A sheet-metal guard stands round a parts tray. Its right-hand wall is thin and full of windows, and people lean on its top edge. This part stiffens that edge from inside.

- Wall: 1.5 mm steel sheet. The top row of windows begins 38 mm below the edge.
- In front and behind, the part meets the flat sides of two rails that run across, 20 mm high and level with the top edge. The gap between them is 435 mm.
- Load: 300 N sideways or down, at mid-length.
- It is welded to wall and rails, and coated with them.
- 120 a year.

Leaning gives 300 N x 435 / 4 = 33 N m at mid-length, in either direction, so a square section suits it. Steel tube of 20 x 20 x 2 mm has a modulus of 725 mm³, its rounded corners allowed for: the stress is 45 MPa and the edge gives 0.3 mm, without any help from the sheet.

At 20 mm it is flush with the rails at both ends, and it stays 18 mm above the windows, so it can't be seen through them. A folded edge on the sheet would be cheaper, but an open lip is weaker in twist and would have to be notched at both rails.

The tube is sawn square to 435 mm. Its ends butt against the rails, which also close them.

The part in CadQuery (millimetres):

```python
"""Guard right tube."""

import cadquery as cq

SHEET = 1.5
GUARD_Y = (-488, -10)
TUBE_W, TUBE_H, TUBE_WALL, TUBE_R = 20, 20, 2, 3
GUARD_FLOOR_Y = GUARD_Y[1] - GUARD_Y[0] - 2 * SHEET
RIGHT_TUBE_LENGTH = GUARD_FLOOR_Y - 2 * TUBE_W

bore = (
    cq.Workplane("XY")
    .rect(TUBE_W - 2 * TUBE_WALL, TUBE_H - 2 * TUBE_WALL)
    .extrude(RIGHT_TUBE_LENGTH)
    .edges("|Z")
    .fillet(TUBE_R - TUBE_WALL)
)
length = (
    cq.Workplane("XY")
    .rect(TUBE_W, TUBE_H)
    .extrude(RIGHT_TUBE_LENGTH)
    .edges("|Z")
    .fillet(TUBE_R)
    .cut(bore)
)

result = length
```
